- Carries the load between knee and ankle on one side of a leg brace. A 2.5 mm sensor lead runs inside, with slack.
- Datum: lower end, on the part's centreline.
- Lower neighbour: a flat tongue, 39 × 8.8 with its edges chamfered 1.6 mm, reaching 36 mm up inside, bonded, with two M5 screws from outside at 8 and 28 mm. Two grooves along one face, 10 wide and 6.5 deep, leave way for the lead.
- Upper neighbour: the same size of tongue, chamfered and grooved alike, 16.2 mm further out from the leg and parallel. It slides to set the wearer's length, and reaches 45 to 105 mm down inside from the top, at 251 mm.
- Two M5 screws at 213 and 243 mm enter it from the leg's side, through a 32 × 46 plate bonded on that wall.
- Load: 57 N m fore and aft at the lower of those screws; 50 N m at the foot.
- It lies against the calf's side, so it should be thin. Light weight matters.
- 60 a year.

A closed tube suits this part: the tongues slide in, the lead is hidden, and the metal sits far from the middle. Extruded 6063-T6 box section, 42 × 12 × 1.2 mm, leaves 39.6 × 9.6 mm inside for the tongues. Its section modulus fore and aft is about 1060 mm³, so 57 N m gives 54 MPa.

Each tongue lies against its screwed wall, and these are opposite walls, so the tube steps 0.8 mm more than the tongues. The 17 mm step is made by two opposite 15° bends with 23.6 mm of straight between them. A 160 mm radius stretches the outer wall by only 6/160 = 3.8%, which hardened tube can take. Empty, its broad walls would sink in, so it is bent with a flexible mandrel or a filling inside. The lower 40 mm stays straight for the bonded tongue. The upper 105 mm stays straight so the other can slide.

Screw holes are 5.5 mm, through one wall only, at the middle of the broad face. Bending stress there is near zero, so they cost almost no strength.

The model, in CadQuery:

```python
"""Strut. Its origin at its lower end; it curves out toward -Y."""

import math
import cadquery as cq

CLEAR = {2: 2.4, 2.5: 2.9, 3: 3.4, 4: 4.5, 5: 5.5}  # ISO 273 clearance holes
LINK_T = 8.8  # thickness of both tongues
CHASSIS_AT = 65
CHASSIS_T = 7
REDUCER_AT = CHASSIS_AT + CHASSIS_T
SPLINE_T = 10
RING_AT = REDUCER_AT + SPLINE_T
ARM_AT = RING_AT - LINK_T
STRUT_W = 42
STRUT_T = 12
STRUT_WALL = 1.2
STRUT_CORNER = 3
STRUT_TOP, STRUT_FOOT, STRUT_FOOT_STRAIGHT, STRUT_BEND_R = 295, 44, 40, 160  # top and foot are heights over the ankle axis, 44 below the origin
STRUT_BEND, STRUT_SCREW_EDGE, LENGTH_SCREW_PITCH, YOKE_SCREW_PITCH = 15, 8, 30, 20
WASHER_T = 1
BRACKET_AT = 52
BRACKET_T = 4
YOKE_AT = BRACKET_AT + BRACKET_T + WASHER_T


def sin(angle):
    return math.sin(math.radians(angle))


def cos(angle):
    return math.cos(math.radians(angle))


TOP_SCREWS = [STRUT_TOP - STRUT_SCREW_EDGE - k * LENGTH_SCREW_PITCH for k in (0, 1)]
FOOT_SCREWS = [STRUT_FOOT + STRUT_SCREW_EDGE + k * YOKE_SCREW_PITCH for k in (0, 1)]
STRUT_PROUD = STRUT_T - LINK_T - STRUT_WALL  # on the side away from the screws; the screwed wall lies on the tongue
STRUT_AT = YOKE_AT - STRUT_PROUD + STRUT_T / 2
STRUT_OFFSET = ARM_AT - STRUT_WALL + STRUT_T / 2 - STRUT_AT
STRUT_SLANT = (STRUT_OFFSET - 2 * STRUT_BEND_R * (1 - cos(STRUT_BEND))) / sin(STRUT_BEND)
STRUT_TOP_STRAIGHT = STRUT_TOP - STRUT_FOOT - STRUT_FOOT_STRAIGHT - 2 * STRUT_BEND_R * sin(STRUT_BEND) - STRUT_SLANT * cos(STRUT_BEND)


def bores(points, diameter, foot=-60, top=60):
    return cq.Workplane("XZ").workplane(offset=foot).pushPoints(points).circle(diameter / 2).extrude(top - foot)


bend = (-STRUT_BEND_R * (1 - cos(STRUT_BEND)), STRUT_BEND_R * sin(STRUT_BEND))
path = (
    cq.Workplane("YZ")
    .moveTo(0, 0)
    .line(0, STRUT_FOOT_STRAIGHT)
    .tangentArcPoint(bend)
    .line(-STRUT_SLANT * sin(STRUT_BEND), STRUT_SLANT * cos(STRUT_BEND))
    .tangentArcPoint(bend)
    .line(0, STRUT_TOP_STRAIGHT)
    .wire()
    .val()
)


def swept(width, thickness, corner):
    profile = cq.Sketch().rect(width, thickness).vertices().fillet(corner).reset()
    return cq.Workplane("XY").placeSketch(profile).sweep(path)


strut = (
    swept(STRUT_W, STRUT_T, STRUT_CORNER)
    .cut(swept(STRUT_W - 2 * STRUT_WALL, STRUT_T - 2 * STRUT_WALL, STRUT_CORNER - STRUT_WALL))
    .cut(bores([(0, up - STRUT_FOOT) for up in FOOT_SCREWS], CLEAR[5], 0, STRUT_T))
    .cut(bores([(0, up - STRUT_FOOT) for up in TOP_SCREWS], CLEAR[5], STRUT_OFFSET - STRUT_T, STRUT_OFFSET))
)

result = strut
```
